A cast aluminium robot link holds two motor drives at right angles, and its outer corner must open to reach their boards and plugs. Take the point where the bending axis (y) meets the arm's axis (z), in mm. The casting ends at a flat rim at y 22 and at an edge at z 44, joined by a 25 mm radius. M3 threads, 7 deep, look out of the rim at (±45, 22, 0) and (0, 22, −45). Inside, plugs reach y −25 and their wires about y −45. The link's smooth outside, which must carry on across the opening, reaches about x ±58, y −59 and z −57. The cover takes knocks and wiping, but no arm load. Robots need two each, 120 a year.

With no arm load to carry, the corner can be a light shell that follows the link's doubly curved outside. Sintered PA12 makes that shape with deep screw wells and no tooling, and it is painted to match the casting.

The wall is 2.5 mm, which keeps the inside well clear of the wires. The lid seats on the flat rim and keeps a 0.5 mm gap at the z edge, so that tolerance there can't hold it off its seat.

Three 9 mm posts run from the rim up into the shell. The screw heads seat 24 mm above the rim, at the bottom of 6.2 mm wells, so M3 × 30 screws reach 6 mm into the casting and nothing stands out of the curved surface.

CAD program (CadQuery, mm):

```python
"""Shoulder knuckle lid."""

import math
import cadquery as cq

SEAM = 0.5  # between links that turn, and between covers
CLEAR = {2: 2.4, 2.5: 2.9, 3: 3.4, 4: 4.5, 6: 6.6, 8: 9, 12: 13.5}
LID_WALL = 2.5
LID_CORNER_R = 25
LID_WELL_D = 6.2

offset = 70  # arm's centre line to bending seam
lid_depth = 48  # bending seam to the knuckle's lid
lid_reach = 44  # bending axis to the lid's end on the leg
lug_r = 45
knuckle = ((70, -50, 70, 50, 50), (48, -51.5, 62, 50, 51.5), (14, -57, 56, 52, 56), (-27, -51, 52, 56, 58), (-55, -18, 50, 62, 58),
           (-59, 26, 48, 73, 55), (-52, 70, 46, 90, 49.5), (-45, 105, 44.5, 111, 45), (-44, 130, 44, 130, 44))


def section(y0, z0, y1, z1, half, n0, n1):
    """Points on the +x half of a superellipse from (y1, z1) to (y0, z0). n is 2 for an ellipse, and more for a fuller end."""
    middle, across, points = cq.Vector(0, y0 + y1, z0 + z1) * 0.5, cq.Vector(0, y1 - y0, z1 - z0) * 0.5, []
    for k in range(25):
        c, s = math.cos(k * math.pi / 24), abs(math.sin(k * math.pi / 24))
        n = n1 if c > 0 else n0
        points.append(middle + (cq.Vector(half * s, 0, 0) + across * c) * (1 / (abs(c) ** n + s ** n) ** (1 / n)))
    return points


def faired(rows, steps=3):
    """More rows, on cubic splines through the given ones."""
    rows = [(*r, 2, 2)[:7] for r in rows]
    last, out = len(rows) - 1, []
    slopes = [[b - a for a, b in zip(rows[max(k - 1, 0)], rows[max(k, 1)])] for k in range(last + 1)]
    for k in list(range(1, last)) * 20:
        slopes[k] = [(3 * (b - a) - p - q) / 4 for a, b, p, q in zip(rows[k - 1], rows[k + 1], slopes[k - 1], slopes[k + 1])]
    for i in range(last * steps + 1):
        k = min(i // steps, last - 1)
        t = i / steps - k
        out.append([a + t * t * (3 - 2 * t) * (b - a) + t * (1 - t) * (p * (1 - t) - q * t) for a, b, p, q in zip(rows[k], rows[k + 1], slopes[k], slopes[k + 1])])
    return out


def inset(rows, wall):
    """The rows moved inward by a wall; the first and last stay in their planes."""
    out = []
    for k, row in enumerate(rows):
        a, b = rows[max(k - 1, 0)], rows[min(k + 1, len(rows) - 1)]
        ends = []
        for i, way in ((0, 1), (2, -1)):
            normal = cq.Vector(b[i + 1] - a[i + 1], a[i] - b[i], 0) if 0 < k < len(rows) - 1 else cq.Vector(row[2] - row[0], row[3] - row[1], 0)
            point = cq.Vector(row[i], row[i + 1], 0) + normal.normalized() * (way * wall)
            ends += [point.x, point.y]
        run, moved = (cq.Vector(q[0] + q[2] - p[0] - p[2], q[1] + q[3] - p[1] - p[3], 0) * 0.5 for p, q in ((a, b), (row, ends)))
        flare = (b[4] - a[4]) / run.Length
        out.append((*ends, row[4] - wall * min(math.hypot(1, flare), 3) + flare * moved.dot(run.normalized()), *row[5:]))
    return out


def skin(rows, wall=0):
    """The smooth solid through the rows; with a wall, the room inside it."""
    side = cq.Face.makeSplineApprox([section(*r) for r in inset(faired(rows), wall)], tol=0.03, minDeg=3, maxDeg=3)
    caps = [cq.Face.makeFromWires(cq.Wire.assembleEdges([e, e.mirror("YZ")])) for e in side.Edges() if e.Center().x > 1]
    solid = cq.Solid.makeSolid(cq.Shell.makeShell([side, side.mirror("YZ"), *caps])).fix()
    return cq.Workplane(obj=solid)


# The lid's screws; each place looks out of the casting.
seat_y = offset - lid_depth
lugs = [(lug_r, 0), (0, -lug_r), (-lug_r, 0)]


def lug_rods(d, z0, z1):
    return cq.Workplane("XZ", origin=(0, seat_y - z0, 0)).pushPoints(lugs).circle(d / 2).extrude(z1 - z0)


# The knuckle's outer corner, which is its lid.
lid_zone = (
    cq.Workplane("XY")
    .box(160, 140, 160)
    .edges("|X")
    .fillet(LID_CORNER_R)
    .translate((0, seat_y - 70, lid_reach - SEAM - 80))
)

room = skin(knuckle, LID_WALL).cut(lug_rods(9, -2, 90))

result = (
    skin(knuckle)
    .intersect(lid_zone)
    .cut(room)
    .cut(lug_rods(CLEAR[3], 0, 24))
    .cut(lug_rods(LID_WELL_D, 24, 90))
)
```
